Between a rover's suspension arm and the round hub of a post that stands on it, this part must hold the hub's seat 4 mm above the arm and spread its load over thin sheet. The arm is a 38.1 mm wide channel whose 1.5 mm top is full of holes; with the hub's axis as datum, the hub is 28 mm across and two #6 screws come up through the arm on a diagonal, 6.9 mm each way. A link pulls the post with 110 N, 87 mm above the seat, fore and aft, in full sun and air to 40 °C; 40 are needed a year, for both hands of the rover.

The pull gives 110 x 87 = 9.6 N m at the seat, and the hub's edge presses down with about 550 N. Straight on perforated sheet, that would fall between the holes. The pad is as wide as the arm, 38.1 mm, and 60 mm long, so part of the load goes down beside the flanges.

The pad does not spread the pull of the screws. They lift the sheet with the same 550 N, about 410 N of it on one head, 9 mm from the flange's bend. Even if the hub keeps the bare sheet flat at the screw, the bending is 410 x 9 / 2 = 1850 N mm. A strip 25 mm wide, less two holes, has a section modulus of 6.6 mm³, so the stress is 280 MPa, and the arm's aluminium 5052-H32 yields at about 190 MPa. So a backing plate goes between the screw heads and the sheet, and is asked of the arm's designer: aluminium 6061-T6, 2 mm thick, 22 mm across the arm and 32 mm along it, with holes for the two screws. It cuts the 9 mm to 5 mm and the stress to about 155 MPa, and 12.7 mm screws still reach 5 mm into the hub. The arm does not have this plate yet, and the pad is not to be fitted without it.

It is printed in PETG, which stands the sun better than PLA, and printed solid because the screws clamp through it. On a third of the hub's face, about 160 mm², the pressure is 3.4 MPa. Plastic under a screw still creeps in heat, so the screws need checking after the first hot days.

The floor under the hub is 4 mm thick, as asked. Around it the pad rises to 8 mm, with 1 mm of play round the hub. Four holes, one at each corner of a 13.8 mm square, let the same pad serve either diagonal. The longer end has a shallow pocket, a groove and two small dimples.

CAD program (build123d, mm):

```python
"""Upright pad, under the post's hub. Z is the hub's axis and z = 0 the arm's top; the hub sits at z = 4."""

from math import sqrt
from build123d import *

CELL = 38.1
HALF = CELL / 2
SMALL_HOLE = 3.7  # passes a #6 screw
CIRCLE_R = 9.78
INNER = CIRCLE_R * sqrt(0.5)
OUTER = HALF * sqrt(0.5)
MARGIN = HALF - OUTER
COLLAR_D = 28
PAD_T = 8
PAD_FLOOR = 4
PAD_L = 60
Z = Vector(0, 0, 1)


def square(half):
    return [(x, y) for x in (-half, half) for y in (-half, half)]


def drill(spots, d, depth, way=-Z):
    """Holes in the part being built, from each spot along a way."""
    for spot in spots:
        add(Solid.make_cylinder(d / 2, depth, Plane(Vector(spot), z_dir=way)), mode=Mode.SUBTRACT)


with BuildPart() as piece:
    with BuildSketch() as outline:
        with Locations((0, HALF - PAD_L / 2)):
            RectangleRounded(CELL, PAD_L, 1.5)
    extrude(outline.sketch, amount=PAD_T)
    with BuildSketch(Plane.XY.offset(PAD_FLOOR)) as recess:
        Circle(COLLAR_D / 2 + 1)
        with Locations((0, -26)):
            RectangleRounded(24, 13, 3)
            Rectangle(12, 32)
    extrude(recess.sketch, amount=PAD_T, mode=Mode.SUBTRACT)
    drill([(x * OUTER, -CELL + MARGIN - 2.5, PAD_T) for x in (-1, 1)], 5, 2)
    drill([(x, y, 0) for x, y in square(INNER)], SMALL_HOLE, PAD_T, Z)  # the screws' heads are to bear on a 2 mm backing plate under the arm's top

result = piece.part
```
